- Base of an eight-place pneumatic terminal: air at 8 bar, and wiring. 20,000 a year.
- Datum: left end, front face, top face (mm).
- Valves at x = 57 + 10.5n. Port slots 4.6 x 2.5, centred 1.1 to the left, at y 16, 21.25, 26.5, 31.75, 37 (ports 3, 2, 1, 4, 5).
- Pilot supply hole at (-0.8, 54), exhaust (3.4, 50.5), x from the valve.
- M2 screws at y 2.6 and 50.5, entering 5 mm.
- Contact shroud 8.6 x 4.1, reaching 8.8 down, at y 86.1.
- Circuit board 138.8 x 27.6 x 1.6 below the shrouds, its top 9.1 down.
- Ports 2 and 4: M7 fittings 9.8 across, at the front. Ports 1, 3, 5 (G1/8) and both pilot lines (M5) open at both ends.
- Connector cover: M2.5 screws at x 12.8/46, y 3.5/88; pins to the board at (33, 75.5).
- Four M4 screws to a shelf.
- Pilot selector at the front: M5 screw at x 20, 5 down, with a 1 mm O-ring on a 6.5 mm root. Its 3 mm stem crosses the supply gallery and opens or shuts the way from there to the pilot supply.
- M4 earth screw at the front, x 36.5, 5.5 down.
- End covers on the wiring channel: hooks 13.5 from each end, at y 81.
- Rubber gasket under each valve: bead 1 wide, 1.5 high.

The supply, exhaust and pilot lines and the board run the full length, so an extrusion in 6063-T6 brings the main galleries and the 28 x 15 mm channel with it. The 3 mm pilot galleries are gun-drilled.

The supply gallery is an oval, 5 mm wide and 8 mm high. The 3.8 mm drillings that rise to ports 2 and 4 pass it with 1.0 mm of metal; a round gallery of equal area would leave 0.2 mm.

Port 4 leaves low, under its valve. Port 2 leaves above it, half a pitch to the left: straight below the valve its thread would meet the M2 screw hole, and here it clears the holes on both sides by 0.75 mm.

Ribs in the channel leave 2 mm slots for the 1.6 mm board. The 4.5 mm mounting holes stand between the G1/8 ports, 0.9 mm from their threads, which keeps the rail short. Each station's gasket lies in a groove 1.2 mm deep.

CAD program (FreeCAD, mm):

```python
"""Rail. Origin at the left end, front face and underside; the top face is at z = 23."""

import FreeCAD as App
import Part
from FreeCAD import Vector

GLAND = 0.8
M2, M25, M4, M5, M7 = (2, 0.4, 1.6), (2.5, 0.45, 2.05), (4, 0.7, 3.3), (5, 0.8, 4.2), (7, 1, 6)
G18 = (9.73, 0.907, 8.8)
DEPTHS = {M2: (5.8, 7), M25: (7.2, 8.5), M4: (7, 9), M5: (6, 8), M7: (6, 7.5), G18: (9, 10.5)}  # tapped, drilled
RAIL_L, RAIL_W, RAIL_H, RAIL_R = 145, 91.5, 23, 0.5
PITCH, FIRST = 10.5, 57
STATIONS = [FIRST + n * PITCH for n in range(8)]
PORT_3, PORT_1, PORT_5 = MAIN_PORTS = (9.5, 11.5), (25.5, 15.5), (41.5, 11.5)  # y, z
PORT_14, PORT_84 = PILOT_PORTS = (54, 16), (50.5, 4.5)
GALLERY_D, SUPPLY_GALLERY, GALLERY_SHIFT, PILOT_GALLERY_D = 6.5, (8, 5), 1, 3
PORT_2, PORT_4 = (-PITCH / 2, 18), (0, 5.5)  # x from the station, z
MOUNT_D, MOUNT_HOLES = 4.5, [(x, y) for x in (4.5, RAIL_L - 4.5) for y in (17.5, 33.5)]
SELECTOR, EARTH = (20, 18), (36.5, 17.5)
SELECTOR_ROOT = 6.5
SELECTOR_BORES = ((SELECTOR_ROOT + 2 * GLAND, 3.4), (M5[0], 9), (M5[2], 10.5), (3.8, 33), (2.5, 56.5))
INLET_DEPTH = 25  # the inlet is drilled on past the selector's stem
CHANNEL_Y, CHANNEL_W, CHANNEL_H = 75.5, 28, 15  # electrical channel
RIB, RIB_T, BOARD_SLOT, BOARD_Z = 1.2, 1.6, 2, 12.3  # ribs that guide the long board
LINK, LINK_WINDOW = (33, CHANNEL_Y), (24, 7)  # header between the two boards
CATCH_X, CATCH_Y, CATCH_D, CATCH_DEPTH = 13.5, 81, 3, 20  # holes from below, for the end covers' hooks
CATCHES = [(x, CATCH_Y) for x in (CATCH_X, RAIL_L - CATCH_X)]
CAP_L = 5.5
BODY_L = 42
MID = CAP_L + BODY_L / 2
SCREW_YS = (2.6, 50.5)
PORT_X = -1.1
LANE_SUPPLY = -0.8
LANE_84 = 3.4
PILOT_IN, PILOT_OUT = PILOT_EYES = (LANE_SUPPLY, PORT_14[0]), (LANE_84, PORT_84[0])
GASKET_X, GASKET_BARS = 4.1, [MID + y for y in (-16.75, -8.55, -2.25, 2.25, 8.55, 16.75)]
GASKET_GROOVE = 1.5
GASKET_SEAT = 1.2
EYE_D = 3.6
RISER_D, WORK_DUCT_D, PILOT_RISER_D = 3.8, 4, 1.8
RISERS = ((PORT_X, MID - 5.4, PORT_2[1] - 2), (PORT_X, MID + 5.4, PORT_4[1] - 1.5))  # x, y, floor
WORK_DUCTS = ((PORT_2[0] + 0.95, PORT_2[1], MID - 4.2), (PORT_4[0], PORT_4[1] - 0.5, MID + 7))  # x, z, depth
PILOT_RISERS = [(*eye, z) for eye, (_, z) in zip(PILOT_EYES, PILOT_PORTS)]
CROSS_SLOT, CROSS_SLOTS = (5.6, 2), (([MID], 5), ([MID - 10.8, MID + 10.8], 1.8))  # places and depth: port 1, and the mouths of 3 and 5
EXHAUSTS, EXHAUST_SLOT, EXHAUST_DEPTH = ((0.3, MID - 12.75), (0.3, MID + 12.75)), (5.5, 3), 11
CONTACT_Y = 86.1
CONTACT_WINDOW = (8.8, 4.3, 1.5)
COVER_SCREWS = [(x, y) for x in (12.8, 46) for y in (3.5, RAIL_W - 3.5)]
UP = Vector(0, 0, 1)
DOWN = Vector(0, 0, -1)
BACK = Vector(0, 1, 0)
LEFT = Vector(-1, 0, 0)
RIGHT = Vector(1, 0, 0)


def rod(at, way, d, length):
    return Part.makeCylinder(d / 2, length, Vector(*at), way)


def tapped(at, way, thread):
    return [rod(at, way, thread[0], DEPTHS[thread][0]), rod(at, way, thread[2], DEPTHS[thread][1])]


def block(centre, size, way, r):
    """Box about its centre, with its edges along way rounded."""
    box = Part.makeBox(*size, centre - Vector(*size) * 0.5)
    edges = [e for e in box.Edges
             if (e.Vertexes[1].Point - e.Vertexes[0].Point).cross(way).Length < 1e-6]
    return box.makeFillet(r, edges)


def slot(centre, way, size, sweep):
    """Round-ended strip of overall length and width, extruded by sweep."""
    length, width = size
    reach, tip = way * ((length - width) / 2), way * (width / 2)
    side = sweep.cross(way).normalize() * (width / 2)
    start, end = centre - reach, centre + reach
    outline = [Part.LineSegment(start + side, end + side),
               Part.Arc(end + side, end + tip, end - side),
               Part.LineSegment(end - side, start - side),
               Part.Arc(start - side, start - tip, start + side)]
    return Part.Face(Part.Wire([e.toShape() for e in outline])).extrude(sweep)


def rail_section():
    """The extrusion, and the pilot galleries drilled through it."""
    bar = Part.makeBox(RAIL_L, RAIL_W, RAIL_H)
    bar = bar.makeFillet(RAIL_R, [e for e in bar.Edges
                                  if e.BoundBox.XLength > 1 and e.CenterOfMass.z < 1])
    galleries = [rod((0, y + GALLERY_SHIFT, z), RIGHT, GALLERY_D, RAIL_L) for y, z in (PORT_3, PORT_5)]
    galleries.append(slot(Vector(0, PORT_1[0] + GALLERY_SHIFT, PORT_1[1]), UP, SUPPLY_GALLERY, RIGHT * RAIL_L))
    galleries += [rod((0, y, z), RIGHT, PILOT_GALLERY_D, RAIL_L) for y, z in PILOT_PORTS]
    channel = block(Vector(RAIL_L / 2, CHANNEL_Y, RAIL_H / 2), (RAIL_L, CHANNEL_W, CHANNEL_H), RIGHT, RAIL_R)
    ribs = [block(Vector(RAIL_L / 2, y, z), (RAIL_L, 2 * RIB, RIB_T), RIGHT, 0.4)
            for y in (CHANNEL_Y - CHANNEL_W / 2, CHANNEL_Y + CHANNEL_W / 2)
            for z in (BOARD_Z - RIB_T / 2, BOARD_Z + BOARD_SLOT + RIB_T / 2)]
    return bar.cut(galleries).cut(channel.cut(ribs))


def gasket_outline(width, eye):
    """The gasket's groove at one station: a barred frame, and a lane to the pilot eyes."""
    floor = RAIL_H - GASKET_SEAT
    first, last = GASKET_BARS[0], GASKET_BARS[-1]
    frame = block(Vector(0, (first + last) / 2, RAIL_H - GASKET_SEAT / 2),
                  (2 * GASKET_X + width, last - first + width, GASKET_SEAT), UP, width / 2)
    frame = frame.cut([Part.makeBox(2 * GASKET_X - width, high - low - width, GASKET_SEAT,
                                    Vector(-GASKET_X + width / 2, low + width / 2, floor))
                       for low, high in zip(GASKET_BARS, GASKET_BARS[1:])])
    lane = Part.makeBox(width, PILOT_OUT[1] - last, GASKET_SEAT, Vector(LANE_84 - width / 2, last, floor))
    start, end = Vector(*PILOT_OUT, floor), Vector(*PILOT_IN, floor)
    span = end - start
    link = slot((start + end) * 0.5, span * (1 / span.Length), (span.Length + width, width), UP * GASKET_SEAT)
    eyes = [rod((x, y, floor), UP, eye, GASKET_SEAT) for x, y in PILOT_EYES]
    return frame.multiFuse([lane, link, *eyes]).removeSplitter()


rail = rail_section()
window_depth = (RAIL_H - CHANNEL_H) / 2

# cuts repeated at every station
station = [gasket_outline(GASKET_GROOVE, EYE_D)]
for ys, depth in CROSS_SLOTS:
    station += [slot(Vector(0, y, RAIL_H - depth), RIGHT, CROSS_SLOT, UP * depth) for y in ys]
for x, y in EXHAUSTS:
    station.append(slot(Vector(x, y, RAIL_H - EXHAUST_DEPTH), BACK, EXHAUST_SLOT, UP * EXHAUST_DEPTH))
station.append(block(Vector(0, CONTACT_Y, RAIL_H - window_depth / 2),
                     (*CONTACT_WINDOW[:2], window_depth), UP, CONTACT_WINDOW[2]))
for d, risers in ((RISER_D, RISERS), (PILOT_RISER_D, PILOT_RISERS)):
    for x, y, floor in risers:
        station.append(rod((x, y, RAIL_H), DOWN, d, RAIL_H - floor))
for y in SCREW_YS:
    station += tapped((0, y, RAIL_H), DOWN, M2)
for x, z in (PORT_2, PORT_4):
    station += tapped((x, 0, z), BACK, M7)
for x, z, depth in WORK_DUCTS:
    station.append(rod((x, 0, z), BACK, WORK_DUCT_D, depth))
for tool in station:
    rail = rail.cut([tool.translated(Vector(x, 0, 0)) for x in STATIONS])

# single cuts
tools = [slot(Vector(*LINK, RAIL_H - window_depth), RIGHT, LINK_WINDOW, UP * window_depth)]
for x, way in ((0, RIGHT), (RAIL_L, LEFT)):
    for thread, ports in ((G18, MAIN_PORTS), (M5, PILOT_PORTS)):
        for port in ports:
            tools += tapped((x, *port), way, thread)
for x, y in MOUNT_HOLES:
    tools.append(rod((x, y, 0), UP, MOUNT_D, RAIL_H))
for x, y in CATCHES:
    tools.append(rod((x, y, 0), UP, CATCH_D, CATCH_DEPTH))
for x, y in COVER_SCREWS[0::2]:
    tools += tapped((x, y, RAIL_H), DOWN, M25)
for x, y in COVER_SCREWS[1::2]:  # tapped through into the channel
    tools.append(rod((x, y, RAIL_H), DOWN, M25[0], 5))
tools += tapped((EARTH[0], 0, EARTH[1]), BACK, M4)
tools.append(rod((0, *PORT_1), RIGHT, G18[2], INLET_DEPTH))
for d, depth in SELECTOR_BORES:
    tools.append(rod((SELECTOR[0], 0, SELECTOR[1]), BACK, d, depth))
for tool in tools:
    rail = rail.cut(tool)

result = rail.removeSplitter()
Part.show(result)
```
